This beam joins the two front corner posts of a drone's frame, 20,000 a year. Positions are across, toward the drone's right, and up from its middle. The posts are 89.2 mm high, and their front faces run from 90 to 168 mm out. Each has M8 threads at 100 and 148 mm and 8 mm dowels at 124 mm, all at ±34 mm up. A battery connector, 82 mm high and centred on the beam's middle, sits behind the beam on M6 screws at (±30, 8). In front come a flight computer on M4 threads at (±56.5, 39.5) and (±56.5, −21.5), and a nose cover on M4 threads at (±48, −37) and M4 studs into the posts at (±124, 0). Cables cross in grommets for 16 mm holes at (±76, 29) and on one side at (−76, −15). Covers meet the beam at ±48 mm. Rotor thrust bends it upward with up to 580 N m, in rain and fertiliser dust.

The covers fix the height at 96 mm, and bending in the vertical plane suits a channel: a 3 mm web with 25 mm flanges, open to the rear. Its inside is 90 mm high, so the flanges lap over the posts with 0.4 mm to spare at each side and the connector fits between them.

With the holes taken off, the section modulus is still at least 8,800 mm³. The full 580 N m gives about 65 MPa, far below what 6061-T6 yields at.

One extrusion, sawn to 332 mm, needs only drilling through the web. Screw holes are 9 mm wide for easy assembly, so four reamed 8 mm dowel holes set the position. The web is too thin to tap, and six 6 mm holes take rivet nuts for the computer and the lower nose mounts. The beam is anodised.

The part in build123d (millimetres):

```python
"""Front beam."""

import math
from collections import namedtuple
from functools import cache
from build123d import *

def four(x, y):
    return [(x, y), (-x, y), (-x, -y), (x, -y)]


def symmetric(half):
    """Corners with x >= 0, and their mirror images."""
    return [*half, *((-x, *rest) for x, *rest in reversed(half) if x)]


BOTH = (1, -1)
X = Vector(1, 0, 0)
Y = Vector(0, 1, 0)
CLEAR = {3: 3.4, 4: 4.5, 5: 5.5, 6: 6.6, 8: 9}
ARM_Z = 805
FRAME_HALF = 228
BEAM = (96, 25, 3)  # channel: web, flange, wall
BEAM_ROWS, SIDE_SCREWS, FRONT_SCREWS, REAR_SCREWS = (34, -34), (-148, -100, -32, 16), (100, 148), (66, 106)
HANDLES_Y, HANDLE_Z, BEAM_SINK = (-124, -8), 22, 17.9  # the side beams' screws lie flush
SIDE_LAND, LAND_FROM, BEAM_DOWEL = 4, 15, (8, 12)  # the side beams' web is so much thicker along the countersinks; dowels locate the cross beams
BEAM_SPAN = {"side": (-164, 34), "front": (-166, 166), "rear": (-118, 118)}
NOSE_SCREWS = [(48, 768, 120), (124, 805, 55)]  # x, z, standoff
SOCKET_SCREWS = [(30, 813), (-30, 813)]
COMPUTER_Z = 814
COMPUTER_SCREWS = four(56.5, 30.5)
BEAM_PORTS = [(76, 834), (-76, 834), (-76, 790)]
CUT = Mode.SUBTRACT
Bore = namedtuple("Bore", "at along d depth tap thread ream sink", defaults=(0, 0, 0, 0))


def outline(corners, plane=Plane.XY):
    """A sketch through corners (x, y) or (x, y, radius)."""
    if sum(a[0] * b[1] - a[1] * b[0] for a, b in zip(corners, [*corners[1:], corners[0]])) < 0:
        corners = corners[::-1]
    points, arcs = [Vector(c[0], c[1]) for c in corners], []
    for k, (p, corner) in enumerate(zip(points, corners)):
        r = corner[2] if len(corner) > 2 else 0
        a, b = (points[k - 1] - p).normalized(), (points[(k + 1) % len(points)] - p).normalized()
        half = math.acos(max(-1, min(1, a.dot(b)))) / 2
        arcs.append((p + a * r / math.tan(half), p + (a + b).normalized() * (r / math.sin(half) - r), p + b * r / math.tan(half)) if r else (p,))
    edges = []
    for arc, following in zip(arcs, arcs[1:] + arcs[:1]):
        if len(arc) > 1:
            edges.append(Edge.make_three_point_arc(*arc))
        if (arc[-1] - following[0]).length > 1e-6:
            edges.append(Edge.make_line(arc[-1], following[0]))
    return plane * Face(Wire(edges))


def grow(sketch, way, draft, mode):
    facing = sketch if sketch.normal_at().dot(way) > 0 else -sketch
    extrude(facing, amount=way.length, taper=draft, mode=mode)


def pad(corners, z0, z1, draft=0, plane=Plane.XY, mode=Mode.ADD):
    """Extrudes a sketch from z0 to z1; it narrows toward z1 by the draft."""
    grow(outline(corners, plane.offset(z0)), plane.z_dir * (z1 - z0), draft, mode)


def spin(corners, plane=Plane.XY, mode=Mode.ADD):
    """Revolves a sketch of (r, z) about the plane's axis."""
    revolve(outline(corners, Plane(plane.origin, plane.x_dir, -plane.y_dir)), Axis(plane.origin, plane.z_dir), mode=mode)


def revolved(corners, plane=Plane.XY):
    with BuildPart() as p:
        spin(corners, plane)
    return p.part


def reamed(at, along, d, depth):
    return Bore(at, along, round(d - (0.2 if d < 13 else 0.5), 1), depth, ream=d)


def drill(bores):
    """Drilled holes with their points; threads are plain, at the major diameter."""
    tools = []
    for b in bores:
        r = (b.ream or b.d) / 2
        mouth = [(b.tap / 2, 0), (b.tap / 2, b.thread), (r, b.thread)] if b.tap else [(r, 0)]
        if b.sink:
            mouth[:1] = [(b.sink / 2, 0), (mouth[0][0], b.sink / 2 - mouth[0][0])]
        tools.append(revolved([(0, 0), *mouth, (r, b.depth), (0, b.depth + 0.3 * b.d)], Plane(b.at, z_dir=b.along)))
    add(tools, mode=CUT)


def dowel_x(end):
    return sum(FRONT_SCREWS if end == "front" else REAR_SCREWS) / 2


BEAM_SECTION = [(-v, u) for u, v in symmetric([(BEAM[0] / 2, -BEAM[2]), (BEAM[0] / 2, BEAM[1] - BEAM[2]), (BEAM[0] / 2 - BEAM[2], BEAM[1] - BEAM[2]), (BEAM[0] / 2 - BEAM[2], 0)])]
SIDE_SECTION = [(-v, u) for u, v in symmetric([(BEAM[0] / 2, -BEAM[2]), (BEAM[0] / 2, BEAM[1] - BEAM[2]), (BEAM[0] / 2 - BEAM[2], BEAM[1] - BEAM[2]),
                                               (BEAM[0] / 2 - BEAM[2], SIDE_LAND), (LAND_FROM, SIDE_LAND), (LAND_FROM - SIDE_LAND, 0)])]
BEAM_NUTS = [*((x, COMPUTER_Z + z) for x, z in COMPUTER_SCREWS), *((s * NOSE_SCREWS[0][0], NOSE_SCREWS[0][1]) for s in BOTH)]
WELL_SCREWS = [(s * 214, y) for s in BOTH for y in (-80, -52)]


def beam_holes(which):
    """A beam lies along z with its web's outside toward +x and y up; the front beam's z runs toward the drone's left."""
    def through(along, up, d, sink=0):
        return Bore((BEAM[2], up, along), -X, d, BEAM[2] + SIDE_LAND * (which == "side") + 2, sink=sink)

    screws = SIDE_SCREWS if which == "side" else [s * x for s in BOTH for x in (FRONT_SCREWS if which == "front" else REAR_SCREWS)]
    holes = [through(at, up, CLEAR[8], BEAM_SINK * (which == "side")) for at in screws for up in BEAM_ROWS]
    if which == "side":
        holes += [through(at, s * HANDLE_Z, CLEAR[8]) for at in HANDLES_Y for s in BOTH]
        holes += [Bore((x - FRAME_HALF, s * BEAM[0] / 2, y), -Y * s, CLEAR[5], BEAM[2] + 1) for x, y in WELL_SCREWS[:2] for s in BOTH]
    else:
        holes += [reamed((BEAM[2], up, s * dowel_x(which)), -X, BEAM_DOWEL[0], BEAM[2] + 3) for s in BOTH for up in BEAM_ROWS]
    if which == "front":
        holes += [*(through(-x, z - ARM_Z, 16) for x, z in BEAM_PORTS), *(through(x, z - ARM_Z, CLEAR[6]) for x, z in SOCKET_SCREWS)]
        holes += [through(s * NOSE_SCREWS[1][0], 0, CLEAR[4]) for s in BOTH]
        holes += [through(x, z - ARM_Z, 6) for x, z in BEAM_NUTS]
    return holes


def beam(which):
    with BuildPart() as p:
        pad(SIDE_SECTION if which == "side" else BEAM_SECTION, *BEAM_SPAN[which])
        drill(beam_holes(which))
    return p.part


@cache
def make_front_beam():
    return beam("front")


result = make_front_beam()
```
